A steel track runs round a coated pipe, and small supports hold it clear of the coating so that wheels can grip its edges. This is one support.

- It stands on polyethylene at radius 513 mm and carries the underside of a 3 mm hard stainless strip at radius 529 mm.
- Supports sit every 15° round the pipe. The ring is drawn tight with 2.5 kN, which puts 650 N radially on each.
- The strip is 120 mm wide. Wheel rims reach 2.5 mm under each edge and must pass freely.
- It has to be joined to the strip without distorting it, and nothing may stand above the strip.
- It lives outdoors in water and mud.
- 480 are needed a year.

At 480 a year a press tool isn't worth its price, so this is a laser-cut blank of 1.5 mm 304 with two bends. The result is a channel lying on its side, 16 mm high, 15 mm wide and 96 mm long.

One flange lies on the coating and the other under the strip. The open side lets a welding electrode reach in behind the upper flange, so spot welds can hold it with nothing above the strip.

The load passes 8.25 mm from the middle of the web. That gives 650 x 8.25 = 5,360 N mm on a section of 96 x 1.5² / 6 = 36 mm³, or about 150 MPa, which 304 carries. The 96 mm length spreads the load on the soft coating and still leaves 9.5 mm between each end and the wheel rims.

The part in FreeCAD (millimetres):

```python
"""Stand-off. A channel on its side, with its origin under the middle of its flat."""

import FreeCAD as App
import Part
from FreeCAD import Vector

STAND_OFF_W = 15
STAND_OFF_H = 16
STAND_OFF_L = 96
STAND_OFF_T = 1.5

tip, back = STAND_OFF_W / 2 - STAND_OFF_T, -STAND_OFF_W / 2 - STAND_OFF_T


def rounded_block(inset):
    block = Part.makeBox(
        tip - back - inset,
        STAND_OFF_L,
        STAND_OFF_H - 2 * inset,
        Vector(back + inset, -STAND_OFF_L / 2, inset),
    )
    # the two long edges at the back
    edges = [
        e for e in block.Edges
        if abs(e.CenterOfMass.x - (back + inset)) < 1e-4 and abs(e.CenterOfMass.y) < 1e-4
        and abs(e.Length - STAND_OFF_L) < 1e-4
    ]
    return block.makeFillet(2 * STAND_OFF_T - inset, edges)


channel = rounded_block(0).cut(rounded_block(STAND_OFF_T))

result = channel.removeSplitter()
Part.show(result)
```
